Design the fixed abutment against which a breaker body winds itself in and out of its cradle, right side; 1,500 a year.

Datum: x from the centreline, y forward from the rear, z up. The cradle wall's inner face is at x 161, with screw holes for M6 at (y, z) 294/96, 294/134 and 323/104. A rail channel ends below at z 82. The body's crank pin, 12 in diameter, spans x 143.5 to 153.5. At y 307.5 it moves from z 97.7 (connected) through z 97 up to z 132.5 (isolated). There the body must be free to roll forward, but not back.

A fault pushes the connected pin forward with about 3.7 kN. Screw heads of 10 mm diameter on the sliding rail, at z 90 and at y 107 and 337 when home, must stop it here at both ends of 175 mm travel. A 6 mm coding pin stands out rearward at x 150, z 150.

The pin needs a slot with unequal walls. The rear wall rises to z 160 and always stops the body. The front one ends at z 126, half a millimetre below the raised pin, so the isolated body rolls out over it.

The slot is 12.1 mm wide, which keeps lost motion to 0.1 mm. It is 10 mm deep, and its floor lies 2 mm under the pin's lowest point. Under a fault the pin bears with 3,700 / (12 x 9.5) = 32 MPa, well within C45. The front wall is 18 mm thick there.

The block runs from y 287 to 332. Those ends are exactly where the rail's stop heads arrive, so no separate stops are needed. It is 17 mm thick and fills the room to the wall.

A plain block like this is sawn from flat bar, then slot and jaw are milled. Three M6 threads and the coding pin's 6 mm hole, 9 mm deep, complete it.

The model, in FreeCAD:

```python
"""Fork right."""

import math
import FreeCAD as App
import Part
from FreeCAD import Vector


def polar(centre, radius, angle):
    return (centre[0] + radius * math.cos(math.radians(angle)), centre[1] + radius * math.sin(math.radians(angle)))


WALL_X = 161  # inner face
CHANNEL_X, CHANNEL_Z = 144, (45.5, 82)
FORK_Y, FORK_TOP, FORK_JAW, FORK_DEPTH, FORK_SLOT, FORK_SEAT = (287, 332), 160, 126, 10, 12.1, 95
FORK_SCREWS, FORK_PIN = [(294, 96), (294, 134), (323, 104)], (150, 150)
RACK_SHAFT = (300, 140)
RACK_CRANK, RACK_CRANK_ANGLE = 43, -80
RACK_CRANK_PIN = polar(RACK_SHAFT, RACK_CRANK, RACK_CRANK_ANGLE)
X, Y = Vector(1, 0, 0), Vector(0, 1, 0)

y = RACK_CRANK_PIN[0]
width = WALL_X - CHANNEL_X

body = Part.makeBox(width, FORK_Y[1] - FORK_Y[0], FORK_TOP - CHANNEL_Z[1],
                    Vector(CHANNEL_X, FORK_Y[0], CHANNEL_Z[1]))

# slot with a round seat, open at the top
seat = Part.makeCylinder(FORK_SLOT / 2, FORK_DEPTH, Vector(CHANNEL_X, y, FORK_SEAT), X)
slot = Part.makeBox(FORK_DEPTH, FORK_SLOT, FORK_TOP - FORK_SEAT,
                    Vector(CHANNEL_X, y - FORK_SLOT / 2, FORK_SEAT))
# open side above the jaw
jaw = Part.makeBox(FORK_DEPTH, FORK_Y[1] - y, FORK_TOP - FORK_JAW,
                   Vector(CHANNEL_X, y, FORK_JAW))
body = body.cut(seat.multiFuse([slot, jaw]).removeSplitter())

for v, w in FORK_SCREWS:
    body = body.cut(Part.makeCylinder(3, width, Vector(CHANNEL_X, v, w), X))
body = body.cut(Part.makeCylinder(3, 9, Vector(FORK_PIN[0], FORK_Y[0], FORK_PIN[1]), Y))

result = body.removeSplitter()
Part.show(result)
```
